- Needed: 1,000 a year of the front cover of a robot hand's palm, which backs a touch film and a rubber pad.
- Datum: wrist axis, x out of the palm, z from the stand's foot.
- It meets the back shell at x 2 and a heel cover at z 72.4. Finger pads come down to z 148 at y ±10.8 and ±32.4.
- Behind it: a metal web, front face at x 8, with M2 threads at (y, z) (12.5, 95), (31.5, 88), (−21.2, 139.8) and (19.9, 139.8). At y below −7.5, from z 71.6 to 109.5, the web is sunk to x 6.1 and carries a liner, face at x 7.6, which is the floor under the thumb.
- In the heel, between web and cover: the actuator that swings the thumb, up to x 22.5 and z 82. It reaches out toward the thumb past y −10.
- On it: a film 56 × 21 mm centred at z 127.4, whose flat tail goes through to the back near y 8, z 118; then a 1.3 mm pad, taped on, which needs a smooth ground.
- The thumb swings about an upright axis at x 20, y −24. Keep y below −10 clear up to z 105 (beyond y −30 up to z 104; the inner top corner may have a radius of 9), and above that, where y is below −19, nothing further out than x 10.2 (the corner at y −19 may have a radius of 6).
- Load: 15 kg against the palm, at the film's middle.

The palm's face lies at x 10, flat where the film goes, and swells toward the heel. With a 1.5 mm wall its inside is 0.5 off the metal web. Under 15 kg the plastic gives by that much and then rests on the web, so it needn't be thick. This holds for the flat part only: the heel's inside is up to 16.5 off the web, and between its screw wells nothing backs it, so the 15 kg mustn't bear there.

PC-ABS, injection-moulded, gives this shape and a smooth ground for the pad. The tool opens along x, so pocket, upper edge and screw wells all taper that way.

The screws must vanish under the pad. A countersink for M2 is 1.15 deep, which would leave 0.35 of a 1.5 wall. At each screw the plastic is therefore solid down to the web, 2 mm. In the swollen heel, wells lead down to the same level.

A pocket with its own wall takes the thumb, and the palm stays flat above it. Below z 84 that wall is left out, to let the actuator through. The upper edge dips under each finger and rises between them. The film's tail passes through a 7 × 1.2 mm slot.

CAD program (FreeCAD, mm):

```python
"""Palm shell."""

import math
import FreeCAD as App
import Part
from FreeCAD import Vector

X = Vector(1, 0, 0)
NX = Vector(-1, 0, 0)
CLEAR = {1.6: 1.8, 2: 2.2, 2.5: 2.7, 3: 3.4}
SUNK = {2: 4.5, 2.5: 5.6, 3: 6.7}  # heads of ISO 10642
DRAFT = 1.2  # on the moulded shells
FAR = 60  # reach of cutting bodies
KNUCKLE_X = 2
KNUCKLE_Z = 162
FINGER_PITCH = 21.6
FINGERS = {"index": (-1.5 * FINGER_PITCH, KNUCKLE_Z, 2, 30.5, "Medium"), "middle": (-0.5 * FINGER_PITCH, KNUCKLE_Z, 0, 48.5, "Long"),
           "ring": (0.5 * FINGER_PITCH, KNUCKLE_Z, -3, 55, "Medium"), "little": (1.5 * FINGER_PITCH, KNUCKLE_Z - 1, -6, 53, "Short")}
WEB_FRONT = 8
BRIDGE_POST_Z = 139.8
PALM_SCREWS = [(12.5, 95), (31.5, 88)]
WALL, SEAM, GAP = 1.5, KNUCKLE_X, 0.1
PALM_ROWS = [(z, back, front, half, nb, nf, SEAM) for z, back, front, half, nb, nf in [
    (39.5, -26.5, 26.5, 26.5, 2, 2), (46, -26.6, 26.5, 28.2, 2.1, 2.1), (53, -27, 26.4, 32.3, 2.3, 2.4), (61, -27.9, 26.3, 36.6, 2.7, 2.9), (67, -29.6, 26.2, 39, 3.4, 3.3), (74, -32, 26, 40.8, 4.3, 3.8),
    (82, -33.2, 25.6, 41.5, 4.7, 4.2), (92, -34.2, 23.8, 41.5, 5, 4.6), (99, -34.6, 20, 41.5, 5, 5.2), (107, -35, 13.4, 41.5, 5, 7), (114, -35.2, 10, 41.7, 5, 10), (138, -35.4, 10, 42, 5, 10), (163, -35.4, 10, 42, 5, 10)]]
PALM_FACE = 10
HEEL_SEAM = 72.4
PAD_SEAM = 104
PALM_TOP = [(-50, 146), (-24.5, 146.8, 3), (-21.6, 149, 1), (-18.7, 147, 3), (-3, 147, 3), (0, 149, 1), (3, 147, 3), (18.4, 146.8, 3), (21.2, 149, 1), (24.5, 146.6, 3), (50, 145)]
POCKET_Y, POCKET_Z, POCKET_FLOOR, POCKET_WALL_FROM = -10, 105.8, 7.6, 84
THUMB_RELIEF = (10.2, -19, 30, -4, 6)  # the palm stays flat over the pocket, where the open thumb bends: x, up to y, rising to x at y, radius
FILM_WAY = (5, 12, 117.6, 118.8)


def outline(corners, grow=0):
    """A wire through corners (u, v), or (u, v, radius) where they are rounded; grow moves all of it outward."""
    points = [Vector(c[0], c[1], 0) for c in corners]
    if sum(a.cross(b).z for a, b in zip(points, points[1:] + points[:1])) < 0:
        return outline(corners[::-1], grow)
    edges, ends = [], []
    for k, corner in enumerate(corners):
        p, before, after = points[k], points[k - 1], points[(k + 1) % len(points)]
        a, b = (before - p).normalize(), (after - p).normalize()
        out_a, out_b = Vector(-a.y, a.x, 0), Vector(b.y, -b.x, 0)
        half = math.acos(max(-1, min(1, a.dot(b)))) / 2
        if len(corner) < 3 or half > 1.56:
            p = p + (out_a + out_b) * (grow / (1 + out_a.dot(out_b)))
            ends.append((p, None, p))
            continue
        room = min((other - p).Length * (0.5 if len(c) > 2 else 1) for other, c in ((before, corners[k - 1]), (after, corners[(k + 1) % len(points)])))
        leg = min(corner[2] / math.tan(half), room)
        radius = leg * math.tan(half)
        crown = p + (a + b).normalize() * (radius / math.sin(half) - radius)
        ends.append((p + a * leg + out_a * grow, crown + (out_a + out_b).normalize() * grow, p + b * leg + out_b * grow))
    for (start, crown, end), following in zip(ends, ends[1:] + ends[:1]):
        if crown is not None:
            edges.append(Part.Arc(start, crown, end).toShape())
        if (following[0] - end).Length > 1e-6:
            edges.append(Part.LineSegment(end, following[0]).toShape())
    return Part.Wire(edges)


def box(u0, u1, v0, v1, radius=0):
    return [(u, v, radius) if radius else (u, v) for u, v in ((u0, v0), (u1, v0), (u1, v1), (u0, v1))]


def side(corners, y=0):
    """An outline in x and z."""
    wire = outline(corners)
    wire.Placement = App.Placement(Vector(0, y, 0), App.Rotation(Vector(1, 0, 0), 90))
    return wire


def front(corners, x=0, grow=0):
    """An outline in y and z."""
    wire = outline(corners, grow)
    wire.Placement = App.Placement(Vector(x, 0, 0), App.Rotation(Vector(1, 1, 1), 120))
    return wire


def drafted(corners, x, length):
    """A body from an outline in y and z toward +x; it widens by the draft."""
    return Part.makeLoft([front(corners, x), front(corners, x + length, length * math.tan(math.radians(DRAFT)))], True, True)


def spline(points, first, last):
    """A cubic curve through points at even parameters, with the given derivatives at its ends."""
    spans = len(points) - 1
    poles = [points[0], points[0] + first * (1 / 3), *points[1:-1], points[-1] - last * (1 / 3), points[-1]]
    for _ in range(40):
        for i in range(1, spans):
            before = 1 / 4 if i == 1 else 1 / 6
            after = 1 / 4 if i == spans - 1 else 1 / 6
            poles[i + 1] = (points[i] - poles[i] * before - poles[i + 2] * after) * (1 / (1 - before - after))
    curve = Part.BSplineCurve()
    curve.buildFromPolesMultsKnots(poles, [4] + [1] * (spans - 1) + [4], [float(k) for k in range(spans + 1)], False, 3)
    return curve.toShape()


def section(z, back, face, half, n_back, n_face, mid, lean):
    """The front half of an oval across z; it leans in from the widest line by the draft."""
    spans = 16
    high, power = face - mid, n_face
    slip = lean * abs(high)
    turns = [k * math.pi / 600 for k in range(601)]
    rise = [math.sin(t) ** (2 / power) if 0 < k < 600 else 0 for k, t in enumerate(turns)]
    fine = [Vector(mid + high * r, (half - slip * r) * math.copysign(abs(math.cos(t)) ** (2 / power), math.cos(t)) * (k != 300), z) for k, (t, r) in enumerate(zip(turns, rise))]
    run = [0]
    for a, b in zip(fine, fine[1:]):
        run.append(run[-1] + math.hypot((b.x - a.x) * math.sqrt(half / abs(high)), b.y - a.y))
    points = [fine[0]]
    for k in range(1, spans):
        s = run[-1] * k / spans
        i = sum(r <= s for r in run) - 1
        points.append(fine[i] + (fine[i + 1] - fine[i]) * ((s - run[i]) / (run[i + 1] - run[i])))
    points.append(fine[-1])
    first, last = [Vector(way * high, -slip, 0).normalize() * (points[1] - points[0]).Length for way in (1, -1)]
    return Part.Wire([spline(points, first, last), Part.LineSegment(Vector(mid, -half, z), Vector(mid, half, z)).toShape()])


def even(rows, count):
    """Rows at even steps, on curves that pass through the given ones and never overshoot them."""
    steps = [math.hypot(b[0] - a[0], max(abs(v - u) for u, v in zip(a[1:4], b[1:4]))) for a, b in zip(rows, rows[1:])]
    rates = [[(v - u) / h for u, v in zip(a, b)] for a, b, h in zip(rows, rows[1:], steps)]
    slopes = [rates[0], *([2 * p * q / (p + q) if p * q > 0 else 0 for p, q in zip(a, b)] for a, b in zip(rates, rates[1:])), rates[-1]]
    out = []
    for i in range(count):
        s, k = i * sum(steps) / (count - 1), 0
        while k < len(steps) - 1 and s > steps[k]:
            s, k = s - steps[k], k + 1
        t, h = s / steps[k], steps[k]
        out.append([(1 + 2 * t) * (1 - t) ** 2 * a + t * (1 - t) ** 2 * h * p + t * t * (3 - 2 * t) * b + t * t * (t - 1) * h * q for a, b, p, q in zip(rows[k], rows[k + 1], slopes[k], slopes[k + 1])])
    return out


def sculpted(rows, wall=0, draft=0, count=8):
    """The front half of a smooth solid through rows. With wall: the room inside."""
    rows = even(rows, count)
    if wall:
        near = [(rows[max(k - 1, 0)], rows[min(k + 1, count - 1)]) for k in range(count)]
        rows = [[r[0], *(r[i] + way * wall * math.hypot(1, (b[i] - a[i]) / (b[0] - a[0])) for i, way in ((1, 1), (2, -1), (3, -1))), *r[4:]] for r, (a, b) in zip(rows, near)]
    return Part.makeLoft([section(*r, math.tan(math.radians(draft))) for r in rows], True, False, False, 8)


def between(k, z):
    """The place at that height midway between the lines of two neighbouring fingers."""
    return (round(sum(y + math.tan(math.radians(fan)) * (top - z) for y, top, fan, _, _ in list(FINGERS.values())[k:k + 2]) / 2, 1), z)


BRIDGE_POSTS = [between(k, BRIDGE_POST_Z) for k in (0, 2)]


def palm_body(wall=0):
    return sculpted(PALM_ROWS, wall=wall, draft=1.5, count=26)


def cone(at, along, d, length, draft=DRAFT):
    """A drafted boss or hole; it narrows along its way."""
    return Part.makeCone(d / 2, d / 2 - length * math.tan(math.radians(draft)), length, Vector(*at), along)


def wedge(z, way):
    """All that lies below (way -1) or above (way 1) an open end at z, which leans off by the draft on both sides of the seam."""
    lean = -way * FAR * math.tan(math.radians(DRAFT))
    profile = side([(SEAM - FAR, z + lean), (SEAM, z), (SEAM + FAR, z + lean), (SEAM + FAR, z + way * 3 * FAR), (SEAM - FAR, z + way * 3 * FAR)], FAR)
    return Part.Face(profile).extrude(Vector(0, -2 * FAR, 0))


def countersink(at, d):
    profile = outline([(1, 0), (1, SUNK[d] / 2 + 0.03), (0, SUNK[d] / 2), ((CLEAR[d] - SUNK[d]) / 2, CLEAR[d] / 2), (-3, CLEAR[d] / 2), (-3, 0)])
    return Part.Face(profile).revolve(Vector(0, 0, 0), X, 360).translated(Vector(*at))


def pocket_edge(more=0):
    """From the pocket's inner corner along its top to the thumb's side."""
    return [(POCKET_Y + more, POCKET_Z + more, 9 + more), (-24, POCKET_Z + 0.4 + more, 12), (-36, PAD_SEAM + more, 12), (-50, PAD_SEAM + more)]


def pocket(x, z, more=0):
    return drafted([(-50, z), (POCKET_Y + more, z), *pocket_edge(more)], x, 35)


def palm_top():
    return drafted([*PALM_TOP, (50, 175), (-50, 175)], SEAM - 1, 15)


def thumb_relief(more=0):
    x, y, far_x, far_y, radius = THUMB_RELIEF
    profile = outline([(x + more, -FAR), (x + more, y - more / 2, radius - more), (far_x + more, far_y - more / 2), (FAR, far_y - more / 2), (FAR, -FAR)])
    return Part.Face(profile).extrude(Vector(0, 0, 22)).translated(Vector(0, 0, POCKET_Z - 12))


def palm_shell_cuts():
    return [thumb_relief(), pocket(SEAM - 1, 60), palm_top(), wedge(HEEL_SEAM + GAP, -1), *(cone((30, y, z), NX, SUNK[2] + 1, 30 - PALM_FACE) for y, z in PALM_SCREWS)]


def palm_shell_bosses():
    return [thumb_relief(-WALL), pocket(POCKET_FLOOR + GAP, POCKET_WALL_FROM, WALL), *(cone((30, y, z), NX, SUNK[2] + 1 + 2 * 1.2, 30 - WEB_FRONT) for y, z in PALM_SCREWS)]


def make_palm_shell():
    cuts, bosses, sinks = palm_shell_cuts(), palm_shell_bosses(), [countersink((PALM_FACE, *place), 2) for place in PALM_SCREWS + BRIDGE_POSTS]
    room = palm_body(WALL).cut(bosses)
    room = room.cut([Part.makeCylinder(6.4 / 2, 2, Vector(WEB_FRONT, *place), X) for place in BRIDGE_POSTS])
    shell = palm_body().cut([room, *cuts])
    shell = shell.cut(sinks)
    shell = shell.cut(Part.Face(front(box(*FILM_WAY, 0.5), PALM_FACE + 1)).extrude(Vector(-3, 0, 0)))
    return shell.removeSplitter()


result = make_palm_shell()
Part.show(result)
```
